Lower housing of a pilot-operated air valve. Datum: station centre on the manifold's flat top; x right, y back, z up.

- Manifold: 8 mm feed at (0, -3), O-ring 16 x 1.25 round the centre, M3 threads at (-11, -14.5) and (11, 14.5), stations every 29 mm.
- Diaphragm: axis (0, 5.5), underside z 12.5, closes a 4 mm bore. Bead 16 outside, 1.1 wide, with an ear 1.2 wide and 1 long toward +x.
- Pilot unit: rests at z 19, 2.2 mm screws at (±9.7, 1.7) and (±9.7, 9.3). Drains into the outlet at (0, -5.5) through a 2 x 1 O-ring.
- Cover: 28 x 35 at z 23.5, 2.2 mm screws at (11, -14.5) and (-11, 14.5). A 7 mm wide grommet sits on the rim, back centre.
- Outlet cartridge: from the front, axis z 8.3, head 16 across with its back at y -16.3, behind it 13.1 then 12.3 across, O-ring 10 x 1.5 on its 10.2 nose. A 1 mm clip enters from below at y -13 to -12.

Proof 0.9 MPa, -10 to 50 °C, 20,000 yearly.

Air must rise from the feed at y -3, cross a seat at y 5.5 and leave at the front. With this many passages and 20,000 bodies a year, I mould it. PBT-GF30 is stiff and takes thread-forming screws.

The body is cored from above and below to a 2 mm floor, with side walls of about 1.5 mm. A 15 mm inlet rises from below and a 13 mm ring chamber sinks from above. They meet on both sides of the outlet pipe, so the inlet needs no side core. One slide from the front forms the outlet and the cartridge's socket.

The seat and the bead's ledge share one level. A blind groove beside the ledge takes the diaphragm's ear and fixes its angle.

An 18.2 mm recess below grips the 18.5 mm station ring and squeezes it from 1.25 to 0.95 mm. The socket's mouth is 13.3 mm, so the cartridge's 13.2 mm ring passes the clip slot untouched. That slot opens only downward, where the manifold shuts the clip in.

CAD program (FreeCAD, mm):

```python
"""Valve body."""

import FreeCAD as App
import Part
from FreeCAD import Vector
from math import radians, sqrt, tan

SCREW_X, SCREW_Y = 11, 14.5
MOUNT_SCREWS = [(-SCREW_X, -SCREW_Y), (SCREW_X, SCREW_Y)]
COVER_SCREWS = [(SCREW_X, -SCREW_Y), (-SCREW_X, SCREW_Y)]
M3_CLEAR = 3.4
ST_PILOT = 1.75
ST_DEPTH = 9.7
BOSS_D = 4.4
SEAL_D, SEAL_DEPTH = 18.2, 0.95  # the recess grips the 16 x 1.25 station O-ring by its outside
VALVE_W = 28
VALVE_L = 35
BODY_H = 23.5
WALL = 1.5
DRAFT = 0.5
EDGE_R = 0.7
ROUND = 0.4
NOTCH_L = 6
NOTCH_R = 3
OUTLET_Z, ARCH_W, ARCH_DEPTH = 8.3, 17.5, 1.5
MARK, MARK_PITCH, MARK_Z, MARK_DEPTH = 3.3, 5, 20.2, 0.2  # sunk squares over the arch
TONGUE_W, TONGUE_H = 0.7, 0.8  # on the body's rim, in a rebate of the cover
WEB, DECK = 2, 19  # the body's floor, and the level that the pilot unit lies on
MAIN_Y, PILOT_Y = 5.5, -5.5
INLET_D, CHAMBER_D, RIM_D = 15, 13, 16
SEAT_D = 4
SEAT_Z = 12.5
EAR_W, EAR_L = 1.2, 1  # on the diaphragm's bead, in a groove of the body
DRAIN_D = 1.6
DRAIN_SEAL_D, DRAIN_GLAND = 4, 0.75  # for the 2 x 1 O-ring
PILOT_SCREW_X, PILOT_SCREW_Y, BOSS_NECK = 9.7, 3.8, 3.2  # round the diaphragm
PILOT_SCREWS = [(i * PILOT_SCREW_X, MAIN_Y + j * PILOT_SCREW_Y) for j in (-1, 1) for i in (-1, 1)]
MOUTH_D = 13.3
SOCKET_D = 12.5
SOCKET_END = -9.4
NECK_D = 10.2
ENTRY_ANGLE = 20
ENTRY_W = 0.4
CLIP_W, CLIP_TOP, CLIP_T, CLIP_AT, PLAY = 15.4, 3.8, 1, -4.5, 0.3
CLIP_MOUTH = 9.7
CLIP_JAW = 2.8
PICK_X = 4.3
SLOT_T = CLIP_T + PLAY
SLOT_Y, SLOT_TOP = -VALVE_L / 2 - CLIP_AT + SLOT_T / 2, OUTLET_Z + CLIP_TOP + PLAY
GROMMET_W = 7
GROMMET_H = 4
GROMMET_TAPER, GROMMET_SQUEEZE = 3, 0.2  # the cover's notch slides onto the neck and presses it on the body's rim
SLOPE = tan(radians(DRAFT))
OUTLET = App.Placement(Vector(0, -VALVE_L / 2, OUTLET_Z), App.Rotation(Vector(1, 0, 0), 90)).toMatrix()


def turned(*points):
    """The solid of an outline of (radius, z) points about the z axis."""
    outline = [Vector(r, 0, z) for r, z in points]
    face = Part.Face(Part.makePolygon(outline + outline[:1]))
    return face.revolve(Vector(0, 0, 0), Vector(0, 0, 1), 360)


def post(d, root, tip, x=0, y=0):
    """A drafted boss or core pin, d across at its tip."""
    pin = turned((0, root), (d / 2 + abs(tip - root) * SLOPE, root), (d / 2, tip), (0, tip))
    return pin.translated(Vector(x, y, 0))


def lead_in(bore):
    """The cone at a bore's mouth that eases an O-ring or a tube in."""
    depth = ENTRY_W / tan(radians(ENTRY_ANGLE))
    return turned((0, 0), (bore / 2 + ENTRY_W, 0), (bore / 2, -depth), (0, -depth))


def rectangle(w, l, x=0, y=0, r=0):
    """The (x, y, radius) corners of a rectangle about x, y, counterclockwise."""
    return [(x + i * w / 2, y + j * l / 2, r) for i, j in ((-1, -1), (1, -1), (1, 1), (-1, 1))]


def ring(corners, inset, z):
    """The wire at level z through square (x, y, radius) corners, moved inward by inset."""
    bends = []
    for i, (x, y, r) in enumerate(corners):
        before, after = corners[i - 1], corners[(i + 1) % len(corners)]
        p = Vector(x, y, z)
        u = (p - Vector(before[0], before[1], z)).normalize()
        v = (Vector(after[0], after[1], z) - p).normalize()
        turn = u.cross(v).z  # 1 at an outer corner, -1 at an inner one
        p = p + (v - u) * (turn * inset)
        if r:
            r -= turn * inset
        bends.append((p - u * r, p + (v - u) * (r * (1 - sqrt(0.5))), p + v * r))
    edges = []
    for i, (start, middle, end) in enumerate(bends):
        edges.append(Part.LineSegment(bends[i - 1][2], start).toShape())
        if corners[i][2]:
            edges.append(Part.Arc(start, middle, end).toShape())
    return Part.Wire(edges)


def drafted(corners, root, tip, rounded=False, angle=DRAFT):
    """A solid with the given corners at the level root, narrowing to the level tip."""
    inset = abs(tip - root) * tan(radians(angle))
    solid = Part.makeLoft([ring(corners, 0, root), ring(corners, inset, tip)], True, True)
    if rounded:
        solid = solid.makeFillet(ROUND, [e for e in solid.Edges if abs(e.CenterOfMass.z - tip) < 1e-4])
    return solid


def room(wall):
    """The plan of the housing's inside, between its four screw bosses."""
    x, y = VALVE_W / 2 - wall, VALVE_L / 2 - wall
    notch_x, notch_y = VALVE_W / 2 - NOTCH_L, VALVE_L / 2 - NOTCH_L
    return [(x, -notch_y, EDGE_R), (x, notch_y, EDGE_R), (notch_x, notch_y, NOTCH_R),
            (notch_x, y, EDGE_R), (-notch_x, y, EDGE_R), (-notch_x, notch_y, NOTCH_R),
            (-x, notch_y, EDGE_R), (-x, -notch_y, EDGE_R), (-notch_x, -notch_y, NOTCH_R),
            (-notch_x, -y, EDGE_R), (notch_x, -y, EDGE_R), (notch_x, -notch_y, NOTCH_R)]


def tongue():
    """Four strips along the inner edge of the seam."""
    x, y = VALVE_W / 2 - WALL, VALVE_L / 2 - WALL
    along_x, along_y = VALVE_W - 2 * (NOTCH_L + 1), VALVE_L - 2 * (NOTCH_L + 1)
    return Part.makeCompound([
        Part.makeBox(TONGUE_W, along_y, TONGUE_H, Vector(x, -along_y / 2, 0)),
        Part.makeBox(TONGUE_W, along_y, TONGUE_H, Vector(-x - TONGUE_W, -along_y / 2, 0)),
        Part.makeBox(along_x, TONGUE_W, TONGUE_H, Vector(-along_x / 2, y, 0)),
        Part.makeBox(along_x, TONGUE_W, TONGUE_H, Vector(-along_x / 2, -y - TONGUE_W, 0))])


def grommet_notch():
    """Over the seam at the back: a gap in the body's tongue."""
    flare = 2 * GROMMET_H * tan(radians(GROMMET_TAPER))
    return drafted(rectangle(GROMMET_W + flare, WALL + 2 * flare, 0, (VALVE_L - WALL) / 2),
                   0, GROMMET_H - GROMMET_SQUEEZE, angle=GROMMET_TAPER)


def outlet_core(outside=1):
    """What is hollowed out of the body from its front: arch, marks, cartridge socket and outlet passage."""
    r, foot, z = ARCH_W / 2, -OUTLET_Z - 1, -ARCH_DEPTH
    bow = Part.Arc(Vector(r, 0, z), Vector(0, r, z), Vector(-r, 0, z)).toShape()
    legs = Part.makePolygon([Vector(-r, 0, z), Vector(-r, foot, z), Vector(r, foot, z), Vector(r, 0, z)])
    core = Part.Face(Part.Wire([bow] + legs.Edges)).extrude(Vector(0, 0, ARCH_DEPTH + outside))
    marks = [Part.makeBox(MARK, MARK, MARK_DEPTH + outside,
                          Vector(x - MARK / 2, MARK_Z - OUTLET_Z - MARK / 2, -MARK_DEPTH))
             for x in (-MARK_PITCH / 2, MARK_PITCH / 2)]
    core = core.fuse(marks)
    core = core.fuse(post(SOCKET_D, 0, SOCKET_END))
    core = core.fuse(post(MOUTH_D, 0, CLIP_AT - WALL))  # wide enough for the O-ring to pass the clip's slot untouched
    core = core.fuse(lead_in(SOCKET_D).translated(Vector(0, 0, CLIP_AT - WALL)))
    core = core.fuse(post(SEAT_D + 0.2, SOCKET_END, -VALVE_L / 2 - MAIN_Y - SEAT_D / 2 - 0.1))
    return core.removeSplitter().transformed(OUTLET)


def clip_slot():
    """Open to the underside only, with two pockets from which a pick draws the clip."""
    plan = rectangle(CLIP_W + 2 * (NECK_D - CLIP_MOUTH), SLOT_T + 0.2, 0, SLOT_Y)  # with room for the jaws to spread
    slot = drafted(plan, 0, SLOT_TOP)
    picks = [post(2.2, 0, OUTLET_Z - CLIP_JAW, x, SLOT_Y - 1) for x in (-PICK_X, PICK_X)]
    return slot.fuse(picks).removeSplitter()


socket, pipe, hood, arch = SOCKET_D / 2 + WALL, SEAT_D / 2 + WALL, MOUTH_D / 2 + WALL, ARCH_W / 2 + 1
pipe_end = -VALVE_L / 2 - MAIN_Y - pipe - 0.2
outline = rectangle(VALVE_W, VALVE_L, r=EDGE_R)
clip_wall = rectangle(ARCH_W + WALL, SLOT_T + 2 * WALL + 2, 0, SLOT_Y - 1)
screw_ribs = [rectangle(VALVE_W - WALL, BOSS_NECK, 0, MAIN_Y - PILOT_SCREW_Y),
              rectangle(VALVE_W - WALL, BOSS_NECK + WALL, 0, MAIN_Y + PILOT_SCREW_Y + WALL / 2)]
ear_wall = rectangle(2 * (EAR_L + WALL), 2 * PILOT_SCREW_Y, RIM_D / 2, MAIN_Y)
ear_groove = rectangle(2 * EAR_L + PLAY, EAR_W + PLAY, RIM_D / 2, MAIN_Y)

body = drafted(outline, BODY_H, 0)
body = body.cut(drafted(room(WALL), BODY_H, OUTLET_Z + WEB / 2, rounded=True))
body = body.cut(drafted(room(WALL + BODY_H * SLOPE), 0, OUTLET_Z - WEB / 2, rounded=True))
strips = tongue().cut(grommet_notch()).translated(Vector(0, 0, BODY_H))
body = body.fuse(strips.Solids).removeSplitter()
for tip in (0, SLOT_TOP + WALL):
    body = body.fuse(drafted(clip_wall, OUTLET_Z, tip)).removeSplitter()
# this hood shuts the arch and the clip's slot off from the pilot unit
body = body.fuse(turned((0, -1), (arch, -1), (arch, -ARCH_DEPTH - 1.1), (hood, -ARCH_DEPTH - WALL),
                        (hood, CLIP_AT - 2.3), (0, CLIP_AT - 3.3)).transformed(OUTLET)).removeSplitter()
body = body.cut(Part.makeBox(2 * VALVE_W, 2 * VALVE_L, BODY_H, Vector(-VALVE_W, -VALVE_L, -BODY_H)))
for rib in (*screw_ribs, ear_wall):
    body = body.fuse(drafted(rib, OUTLET_Z, DECK)).removeSplitter()
body = body.fuse([post(BOSS_D, OUTLET_Z, DECK, x, y) for x, y in PILOT_SCREWS]).removeSplitter()

# The inlet rises from below and the ring chamber sinks from above; air passes where they overlap
for tip in (0, OUTLET_Z + WEB):
    body = body.fuse(post(SEAL_D + 2.5, OUTLET_Z, tip)).removeSplitter()
for tip in (OUTLET_Z - WEB, DECK):
    body = body.fuse(post(RIM_D + 2.4, OUTLET_Z, tip, 0, MAIN_Y)).removeSplitter()
body = body.fuse(post(DRAIN_SEAL_D + 2, OUTLET_Z, DECK, 0, PILOT_Y)).removeSplitter()
body = body.cut(post(INLET_D, 0, OUTLET_Z))
body = body.cut(post(CHAMBER_D, DECK, OUTLET_Z, 0, MAIN_Y))
body = body.cut(post(RIM_D, DECK, SEAT_Z, 0, MAIN_Y))
body = body.cut(drafted(ear_groove, DECK, SEAT_Z)).removeSplitter()

# The outlet pipe runs from the main seat to the cartridge socket
body = body.fuse(turned((0, CLIP_AT), (socket, CLIP_AT), (socket, SOCKET_END - 1), (pipe, SOCKET_END - WALL),
                        (pipe, pipe_end + 0.2), (0, pipe_end)).transformed(OUTLET)).removeSplitter()
seat = turned((0, OUTLET_Z), (3.3, OUTLET_Z), (3.2, SEAT_Z - 0.8), (SEAT_D / 2 + 0.5, SEAT_Z), (0, SEAT_Z))
body = body.fuse(seat.translated(Vector(0, MAIN_Y, 0))).removeSplitter()
body = body.cut(post(SEAT_D, SEAT_Z, OUTLET_Z, 0, MAIN_Y))
body = body.cut(outlet_core())
body = body.cut(clip_slot()).removeSplitter()

# Station seal, pilot drain and screw holes
body = body.cut(Part.makeCylinder(SEAL_D / 2, SEAL_DEPTH))
body = body.cut(post(DRAIN_D, DECK, OUTLET_Z, 0, PILOT_Y))
body = body.cut(post(DRAIN_SEAL_D, DECK, DECK - DRAIN_GLAND, 0, PILOT_Y))
for x, y in MOUNT_SCREWS:
    for mouth in (0, BODY_H):
        body = body.cut(post(M3_CLEAR, mouth, OUTLET_Z, x, y))
for x, y in COVER_SCREWS:
    body = body.cut(post(M3_CLEAR, 0, BODY_H - ST_DEPTH - 1, x, y))
for screws, top in ((COVER_SCREWS, BODY_H), (PILOT_SCREWS, DECK)):
    for x, y in screws:
        body = body.cut(post(ST_PILOT, top, top - ST_DEPTH, x, y))

result = body.removeSplitter()
Part.show(result)
```
